On a server rack's door, a bar magnet must sit level with a reed switch on the frame beside it. This part holds the magnet and fixes it to the door. Positions are from the centre of its underside, with x along the door's edge, y towards the frame and z up.

- Magnet: 18 x 6 x 5 mm, lengthwise on x, centred, its middle at z 9. It must survive slamming.
- Cover: rim at z 0, room 61 x 10 mm at the rim, drafted 2° inward, 12 mm high in the middle. Seats in its long walls are 12 mm long, centred at x ±14, and reach y ±5.2 at z 1.1 to 1.6, with 45° undersides. Its ribs land at z 2.2.
- The cover has a notch, 5.5 x 1.8 mm, at x 0, y -6.5. A 4 x 0.6 mm screwdriver blade must part the two there.
- Double-sided foam tape, 59 x 9 x 0.5 mm, fixes the underside to the door. Where it isn't enough, the installer adds two 2.9 mm screws at x ±25.
- UL 94 V-0, straight-opening moulds, 30,000 a year.

The magnet's middle at z 9 puts its underside at z 6.5, well above a thin plate. A solid block that tall would sink and cool slowly, so I raise two cradles, one under each end, and core them from below to leave 1.5 mm floors. The gap between them also gives the screwdriver room behind the pry lip.

Each cradle has 1.1 mm walls round a pocket with 0.15 mm of play. The flat floors give about 60 mm² for an elastic glue, which takes the shock of slamming. If the glue fails, the cover's roof is 0.5 mm above the magnet and the pocket is 4 mm deep, so the magnet stays put.

The part is moulded in V-0 ABS with a 2.2 mm plate. Its four barbs, 10 mm long, reach y ±5.3, which keeps the cover's walls sprung by 0.1 mm. The lip's top is at z 1.1, leaving 0.7 mm for the blade. The screw holes are 3.2 mm.

CAD program (FreeCAD, mm):

```python
"""Magnet base."""

import math

import FreeCAD as App
import Part
from FreeCAD import Vector

LENGTH = 64
MAGNET_WIDTH = 13
DRAFT = 2
PRY_WIDTH = 5.5
WALL = 1.5
ROOT_R = 0.3
RIB_DRAFT = 0.6
CATCH_X = 14
CATCH_DEPTH = 0.2
PLATE, PLAY, END_PLAY, RIB = 2.2, 0.15, 0.5, 1.1  # the end play clears the gate's scar
LEDGE, LEDGE_PLAY, LEDGE_DEPTH = 1.1, 0.55, 3.5  # a 4 x 0.6 blade twists between this lip and the pry notch's roof
BARB_LENGTH, BARB_LAND, BARB_LEAD, BARB_ROOT = 10, 0.1, 35, 0.6  # 35 degrees in, 45 degrees out
BARB_PRESS = 0.1  # the barbs keep the walls sprung by the mouldings' scatter, so that no side play takes from the catch
HOLE_D, HOLE_PITCH = 3.2, 50  # for the installer's 2.9 tapping screws, where the tape isn't enough
BAR_LENGTH, BAR_WIDTH, BAR_HEIGHT, POCKET_PLAY = 18, 6, 5, 0.15
BAR_Z, CRADLE_LENGTH, CRADLE_TOP = 6.5, 7, 10.5  # magnet and reed lie high, where the rack's steel draws off least flux
CRADLE_WIDTH = BAR_WIDTH + 2 * (POCKET_PLAY + RIB)
CRADLE_PITCH = BAR_LENGTH + 2 * (POCKET_PLAY + RIB) - CRADLE_LENGTH
MAGNET_PRY = (0, -MAGNET_WIDTH / 2)


def rounded_block(length, width, radius, z, height, taper):
    """A centred block with rounded corners, sized at z and narrowing by the taper towards z + height."""
    end_radius = radius - abs(height) * math.tan(math.radians(taper))
    (low, low_r), (high, high_r) = sorted([(z, radius), (z + height, end_radius)])
    x, y = length / 2 - radius, width / 2 - radius  # the corners' axes

    lengthwise = Part.makePolygon([
        Vector(-x, -y - low_r, low), Vector(-x, y + low_r, low),
        Vector(-x, y + high_r, high), Vector(-x, -y - high_r, high),
        Vector(-x, -y - low_r, low),
    ])
    crosswise = Part.makePolygon([
        Vector(-x - low_r, -y, low), Vector(x + low_r, -y, low),
        Vector(x + high_r, -y, high), Vector(-x - high_r, -y, high),
        Vector(-x - low_r, -y, low),
    ])
    parts = [Part.Face(crosswise).extrude(Vector(0, 2 * y, 0))]
    for i, (cx, cy) in enumerate([(x, y), (-x, y), (-x, -y), (x, -y)]):
        corner = Part.makeCone(low_r, high_r, high - low, Vector(0, 0, 0), Vector(0, 0, 1), 90)
        corner.rotate(Vector(0, 0, 0), Vector(0, 0, 1), 90 * i)
        corner.translate(Vector(cx, cy, low))
        parts.append(corner)
    return Part.Face(lengthwise).extrude(Vector(2 * x, 0, 0)).multiFuse(parts).removeSplitter()


def pair(shape, pitch):
    """Two copies of a shape, a pitch apart along x."""
    return [shape.translated(Vector(x, 0, 0)) for x in (-pitch / 2, pitch / 2)]


def catches(width, length, land, depth):
    """Four wedges along the long walls: the base's barbs."""
    tip, top = width / 2 - WALL + depth, LEDGE + land
    start = CATCH_X - length / 2
    profile = Part.makePolygon([
        Vector(start, tip - BARB_ROOT, LEDGE - BARB_ROOT),
        Vector(start, tip, LEDGE),
        Vector(start, tip, top),
        Vector(start, tip - BARB_ROOT, top + BARB_ROOT / math.tan(math.radians(BARB_LEAD))),
        Vector(start, tip - BARB_ROOT, LEDGE - BARB_ROOT),
    ])
    wedge = Part.Face(profile).extrude(Vector(length, 0, 0))
    wedges = [wedge, wedge.mirror(Vector(0, 0, 0), Vector(0, 1, 0))]
    return wedges + [w.mirror(Vector(0, 0, 0), Vector(1, 0, 0)) for w in wedges]


def base_plate(width, pry):
    """A plate that lies inside the cover's rim, with a lip in the pry notch and a pocket for the blade behind it."""
    outline = (LENGTH - 2 * (WALL + END_PLAY), width - 2 * (WALL + PLAY), 1)
    plate = rounded_block(*outline, LEDGE, PLATE - LEDGE, DRAFT)
    plate = plate.fuse(rounded_block(*outline, LEDGE, -LEDGE, DRAFT))

    lip = (PRY_WIDTH - 2 * LEDGE_PLAY, LEDGE_DEPTH - LEDGE_PLAY, ROOT_R)
    lip_place = Vector(pry[0], pry[1] + (LEDGE_DEPTH + LEDGE_PLAY) / 2, 0)
    plate = plate.fuse(rounded_block(*lip, LEDGE, -LEDGE, DRAFT).translated(lip_place))
    plate = plate.cut(rounded_block(*lip, LEDGE, PLATE, -DRAFT).translated(lip_place))

    for hole in pair(Part.makeCylinder(HOLE_D / 2, PLATE), HOLE_PITCH):
        plate = plate.cut(hole)
    barbs = catches(width, BARB_LENGTH, BARB_LAND, CATCH_DEPTH + BARB_PRESS)
    return plate.multiFuse(barbs).removeSplitter()


def root_edges(base):
    """Where walls rise from the top of the plate."""
    return [
        edge for edge in base.Edges
        if abs(edge.CenterOfMass.z - PLATE) < 1e-3 and PRY_WIDTH / 2 < abs(edge.CenterOfMass.x) < CATCH_X
    ]


def cradle_hollows():
    """What is cored out from below, under the cradles' floors."""
    hollow = rounded_block(CRADLE_LENGTH - 2 * RIB, CRADLE_WIDTH - 2 * RIB, 0.5, 0, BAR_Z - WALL, RIB_DRAFT)
    return pair(hollow, CRADLE_PITCH)


def rectangle(length, width, z):
    """A centred rectangle."""
    x, y = length / 2, width / 2
    return Part.makePolygon([Vector(-x, -y, z), Vector(x, -y, z), Vector(x, y, z), Vector(-x, y, z), Vector(-x, -y, z)])


base = base_plate(MAGNET_WIDTH, MAGNET_PRY)

# A cradle for each end of the magnet, with a flat floor for the glue
cradle = rounded_block(CRADLE_LENGTH, CRADLE_WIDTH, 0.5, CRADLE_TOP, PLATE - CRADLE_TOP, -RIB_DRAFT)
base = base.multiFuse(pair(cradle, CRADLE_PITCH)).removeSplitter()
base = base.makeFillet(ROOT_R, root_edges(base))

pocket_length, pocket_width = BAR_LENGTH + 2 * POCKET_PLAY, BAR_WIDTH + 2 * POCKET_PLAY
spread = 2 * BAR_HEIGHT * math.tan(math.radians(RIB_DRAFT))
pocket = Part.makeLoft([
    rectangle(pocket_length, pocket_width, BAR_Z),
    rectangle(pocket_length + spread, pocket_width + spread, BAR_Z + BAR_HEIGHT),
], True, True)

result = base.cut(pocket)
for hollow in cradle_hollows():
    result = result.cut(hollow)
result = result.removeSplitter()
Part.show(result)
```
